A pair of upright plates links a robot's toolbar to the top link of its lift. Datum: the link pin's axis, x forward, z up.

1. Pin: 20 mm. The link is 18 mm wide over its bushes, and swings between the two plates, whose inner faces are 19 mm apart.
2. Upper bar: 40 mm square steel tube, 4 mm wall, 8 mm outer corner radius, centre at (29.9, −373.2).
3. Lower bar: 50 mm square steel tube, 3 mm wall, 6 mm outer corner radius, centre at (29.9, −493.2).
4. Both bars run across the robot without a break, and are weldable.
5. Pin load: 7 kN forward or back, shared by two plates.
6. Crops pass underneath: stay within 45 mm below the lower bar.
7. Outdoors, with shock from stones.
8. 80 a year.

Both bars must pass through unbroken, so each plate takes them in closed windows instead of butting against them. The plate is 8 mm S235, laser cut. The windows are 0.4 mm larger than the tubes, which locates the bars for welding.

Each plate carries 3.5 kN at the pin. At the upper bar that is 3,500 N × 0.373 m = 1,306 N m. The plate is 110 mm wide there, and with the window taken out has about 15,300 mm³ of section modulus: 85 MPa.

Bending falls toward the pin, so the front edge tapers to a 26 mm radius round the hole. Below the lower bar 20 mm of plate closes the window, well within the 45 mm allowed. The pin hole is drilled and reamed in line with its twin after welding, since weld shrinkage would otherwise tilt the pin.

The part in CadQuery (millimetres):

```python
"""Mast plate. It takes in both bars. The origin is on the link pin's axis, midway through the plate; x is forward and y is up, which the brief calls z."""

import math
import cadquery as cq


def sin(angle):
    return math.sin(math.radians(angle))


def cos(angle):
    return math.cos(math.radians(angle))


WELD_GAP = 0.4  # of a laser-cut opening over what is welded in it
PIVOT_D = 20
EAR_T = 8
EAR_R = 26
LIFT_PIVOT = (811, 684)
LIFT_L = 372
LIFT_TILT = 4.5
TOP_LINK_RISE = 150
HITCH = (LIFT_PIVOT[0] - LIFT_L * cos(LIFT_TILT), LIFT_PIVOT[1] + LIFT_L * sin(LIFT_TILT))
BAR = (50, 50, 3)
BAR_X = 470
BAR_Z = 370
LIGHT_BAR = (40, 40, 4)
UPPER_BAR_Z = 490
MAST_W = 110


def bar_window(section, z):
    """An opening that a tube of the toolbar is welded in; z is its middle's height from the link pin, negative below it."""
    return (
        cq.Workplane("XY")
        .box(section[0] + WELD_GAP, section[1] + WELD_GAP, 2 * EAR_T)
        .edges("|Z")
        .fillet(2 * section[2])
        .translate((BAR_X - HITCH[0], z, 0))
    )


upper, lower = (z - HITCH[1] - TOP_LINK_RISE for z in (UPPER_BAR_Z, BAR_Z))
foot, front = lower - BAR[1] / 2 - 20, MAST_W - EAR_R

plate = (
    cq.Workplane("XY")
    .polyline([
        (-EAR_R, 0),
        (-EAR_R, foot),
        (front, foot),
        (front, upper + 40),
        (EAR_R * cos(10), EAR_R * sin(10)),
    ])
    .close()
    .extrude(EAR_T / 2, both=True)
    .edges(cq.selectors.NearestToPointSelector((front, upper + 40, 0)))
    .fillet(40)
    .edges("|Z and <Y")
    .fillet(25)
)
eye = cq.Workplane("XY").circle(EAR_R).extrude(EAR_T / 2, both=True)
pin_hole = cq.Workplane("XY").circle(PIVOT_D / 2).extrude(EAR_T, both=True)

result = plate.union(eye).cut(pin_hole)
for section, z in ((LIGHT_BAR, upper), (BAR, lower)):
    result = result.cut(bar_window(section, z))
```
